We need a cushion for the last part of a shock absorber's stroke.

It sits on a 12 mm polished rod, under a steel plate that is flat for 34 mm. The plate has an 18.4 mm hole, which a collar round the rod fills to within 0.5 mm of the face, and an open slot 13 mm wide from there to its edge. At full length the damper tube's end is 118 mm below that plate. The tube is 38 mm outside with a rounded edge and a 29 mm opening; in the opening, 0.2 mm below the rim, lies the rod seal's scraper lip, about 13 mm across. The lip must not be pressed on.

Leave at least 90 mm of free stroke. The surrounding spring, 55 mm inside, can close up after 115 mm, and the rod strikes metal after 118.2 mm. The spring takes most of a 4 kN landing; up to 1.7 kN is left for this part. It must work at -40 °C, and a dealer has to be able to push it down the rod by hand. 20,000 a year.

Natural rubber stays elastic in the cold and is compression moulded in a two-part mould, parted at the widest line.

The length is 18 mm, 15 mm of rubber on a 3 mm steel washer, which leaves 100 mm of free stroke. The coils would close after 15 mm of squeeze, so the rubber must stop the landing before that. At its widest it measures 40 mm, a section of about 1,150 mm², and 1.7 kN loads that to 1.5 MPa. The washer lands on the tube's narrow rim, steel on steel, and spreads the load under the rubber. The squeeze, the wear and the knock on that rim, and the wear at the edges of the plate's slot, need a test. Around it, 7.5 mm remains to the spring for bulging.

The bore is 11.6 mm, so the bumper grips the rod and stays under the plate, yet a hand can move it. The washer holds the rubber off the scraper. A hollow in the lower face, 22 mm across and 4 mm deep, wouldn't do: it leaves 3.6 mm of room over the lip's edge, but at 1.5 MPa 18 mm of natural rubber with a modulus of 4 MPa gives way by about 5 mm, and more on the narrow rim, and is pressed onto the lip. The 15 mm of rubber on the washer gives way by about 4 mm.

The washer is a standard large one for M12, 13 mm inside, 37 mm outside and 3 mm thick, of stainless steel, so that it doesn't rust beside the seal. It spans the 29 mm opening and bends by about 0.01 mm under 1.7 kN. The lip lies 0.2 mm below the rim, so the washer must be flat within 0.1 mm. It is bonded to the rubber in the mould, where a step of the core centres it, 0.5 mm clear of the rod all round. The rubber's lower face is flat, as a hollow behind the washer couldn't leave the mould, and 38 mm wide, so that the washer lifts out of the lower half. The outside tapers both ways from the parting line, so it leaves the mould.

CAD program (OpenSCAD, mm):

```openscad
/* Bumper. Z = 0 is its lower face, toward the damper tube; its top, at Z = 18, lies against the plate.
The names in _X are places along the damper, counted from the centre of the eye at the tube's far end. */

$fn = 96;

STROKE = 100;
RUBBER_GRIP = 0.4;
TUBE_END_X = 208;
RING_X = 62;
RING_T = 4;
SEAT_X = RING_X + 2 * RING_T;
SEAT_T = 2;
SPRING_X = SEAT_X + SEAT_T;
SPRING_L = 258;
RETAINER_X = SPRING_X + SPRING_L;
CROWN_H = 4;
CROWN_X = RETAINER_X - CROWN_H;
BUMPER_X = TUBE_END_X + STROKE;
BUMPER_D = 40;
WASHER_D = 37; WASHER_BORE = 13; WASHER_T = 3;  // stainless steel, flat within 0.1; spans the tube's opening and holds the rubber off the seal's scraper
ROD_D = 12;

length = CROWN_X - BUMPER_X;
r = BUMPER_D / 2;
bore = (ROD_D - RUBBER_GRIP) / 2;
fillet = 2;

module rubber_half() {
    intersection() {
        // runs on past the bore and the washer, so that only the two outer corners stay rounded
        offset(r = fillet) offset(delta = -fillet)
            polygon([
                [0, 2 * WASHER_T - length / 2],
                [r - 2, 2 * WASHER_T - length / 2],
                [r, length / 2],  // r - 1 at the washer: wider than the washer, which has to leave the mould
                [r - 1, length],
                [0, length],
            ]);
        translate([bore, WASHER_T])
            square([r - bore, length - WASHER_T]);
    }
}

module washer_half() {
    translate([WASHER_BORE / 2, 0])
        square([(WASHER_D - WASHER_BORE) / 2, WASHER_T]);
}

// bonded in the mould, so they are one part
module bumper() {
    rotate_extrude()
        union() {
            rubber_half();
            washer_half();
        }
}

bumper();
```
